- Terminal for one end of an AAA cell in a toy handset; it carries 25 mA. One of the two touches a cell's plus; the other carries a soldered coil spring, 5 mm inside diameter, for a minus end.
- Datum: bay floor, and the plane of the plate's back.
- Pocket: 10.9 mm wide, 0.35 mm thick, 10.7 mm high up to the door. The cell's axis is 5.15 mm above the floor.
- Two lips in front leave 8.3 mm open; their front faces stand 1.5 mm from the plate's back.
- A cell put in backwards must not connect. A plus stands out at least 0.8 mm; a minus end is flat and wider than the opening.
- Floor: 1.3 mm thick, with a 3.0 × 1.15 mm slot, centred on the cell's axis and reaching 0.8 mm behind the plate's back. The bay's outer wall ends 2.2 mm behind the plate. A wire is soldered behind the floor. The handset's circuit board lies 1.6 mm behind the floor.
- 400,000 a year.

Thin, flat and needed by the hundred thousand, this is a stamping. DC01 strip, 0.3 mm thick, forms easily, and nickel plating keeps it solderable and free of rust.

The plate is 10.2 × 10.3 mm and slides into the pocket. An emboss 0.7 mm high faces the cell's axis. Its top lies 0.5 mm behind the lips' front, so a plus of 0.8 mm reaches it, while a flat minus end rests on the lips and stays open. On the other plate the emboss, 4.8 mm at its base, centres the spring.

A 2.4 mm tag passes through the floor. Once the plate is in, the tag is folded away from the cells with a 0.3 mm inside radius, and this locks the plate without a fastener. The tag is long enough for its 1 mm solder eye to stand about 2 mm beyond the bay's wall, where an iron reaches it without touching plastic. Steel still carries heat to the ABS floor within a second or so, enough to soften it, so eye and wire are tinned first and the joint is made quickly. The wire goes on the side away from the circuit board, which is 1.25 mm from the folded tag.

The part in build123d (millimetres):

```python
"""Contact plate. x = 0 is the cell's axis, y = 0 the edge toward the door, with the bay floor at y = 10.3, and z = 0 the plate's back."""

import math
from build123d import *

RIB = 1.3
CELL_D = 10.3
CELL_PITCH = 12
TX_BAY = (52.2, 23.2, 12.1)
CONTACT_T = 0.3
CONTACT_H = 10.3
CONTACT_CORNER = 0.3
CONTACT_TAG, BRIDGE_FOLD, EYE_FOLD = 2.4, 1.8, 5.2  # width of a tag that passes the bay's floor, and what is folded over behind it
BRIDGE_KNEE, EYE_KNEE = CONTACT_H + RIB - 0.15, CONTACT_H + RIB - 0.25  # where the folds begin
EYE_D, EYE_END = 1.0, 1.2  # a solder eye, and how far from its tag's end; it stands clear of the bay's wall
CONTACT_PIP = (3.4, 0.7)  # an emboss: it reaches a cell's plus of 0.8 between the lips, and not the flat end of a reversed cell
CELL_Z = TX_BAY[2] - CELL_D / 2
UP = (Align.CENTER, Align.CENTER, Align.MIN)


def both_sides(half):
    """A closed outline from its half at x >= 0."""
    return [*half, *((-x, *rest) for x, *rest in reversed(half) if x)]


def rectangle(x0, x1, y0, y1):
    (x0, x1), (y0, y1) = sorted((x0, x1)), sorted((y0, y1))
    return [(x0, y0), (x1, y0), (x1, y1), (x0, y1)]


def face(points, plane=Plane.XY):
    """A third number of a point is its corner's radius."""
    outline = Face(Wire.make_polygon([plane.from_local_coords(p[:2]) for p in points]))
    for x, y, radius in (p for p in points if len(p) == 3):
        outline = outline.fillet_2d(radius, [outline.vertices().sort_by_distance(plane.from_local_coords((x, y)))[0]])
    return outline


def tag_end(bridge):
    return 0.75 * math.pi * CONTACT_T + (BRIDGE_KNEE + BRIDGE_FOLD if bridge else EYE_KNEE + EYE_FOLD)


def contact_outline(bridge):
    """In the flat: x across the cells, y down into the bay, z toward the cells."""
    half = CELL_PITCH / 2 - 0.9 + bridge * CELL_PITCH / 2
    return both_sides([(half, 0), (half, CONTACT_H), (CONTACT_TAG / 2, CONTACT_H), (CONTACT_TAG / 2, tag_end(bridge))])


def contact_pips(bridge):
    return [(x, CELL_Z - TX_BAY[2] + CONTACT_H) for x in ((CELL_PITCH / 2, -CELL_PITCH / 2) if bridge else (0,))]


bridge = False
folded = True

(top, height), half = CONTACT_PIP, CONTACT_TAG / 2
with BuildPart(mode=Mode.PRIVATE) as plate:
    with BuildSketch() as flat:
        Polygon(*contact_outline(bridge), align=None)
        fillet(flat.vertices(), CONTACT_CORNER)
        if not bridge:
            with Locations((0, tag_end(bridge) - EYE_END)):
                Circle(EYE_D / 2, mode=Mode.SUBTRACT)
    extrude(amount=CONTACT_T)
    for z, mode in ((CONTACT_T, Mode.ADD), (0, Mode.SUBTRACT)):
        with Locations(*((x, y, z) for x, y in contact_pips(bridge))):
            Cone(top / 2 + height, top / 2, height, align=UP, mode=mode)
    if folded:
        knee, arc = BRIDGE_KNEE if bridge else EYE_KNEE, 0.75 * math.pi * CONTACT_T
        bend = Axis((0, knee, 2 * CONTACT_T), (1, 0, 0)) if bridge else Axis((0, knee, -CONTACT_T), (-1, 0, 0))
        tag = plate.part.split(Plane.XZ.offset(-knee - arc), Keep.BOTTOM).moved(Pos(0, -arc)).rotate(bend, 90)
        split(bisect_by=Plane.XZ.offset(-knee))
        revolve(face(rectangle(-half, half, 0, CONTACT_T), Plane.XZ.offset(-knee)), bend, 90)
        add(tag)

result = plate.part
```
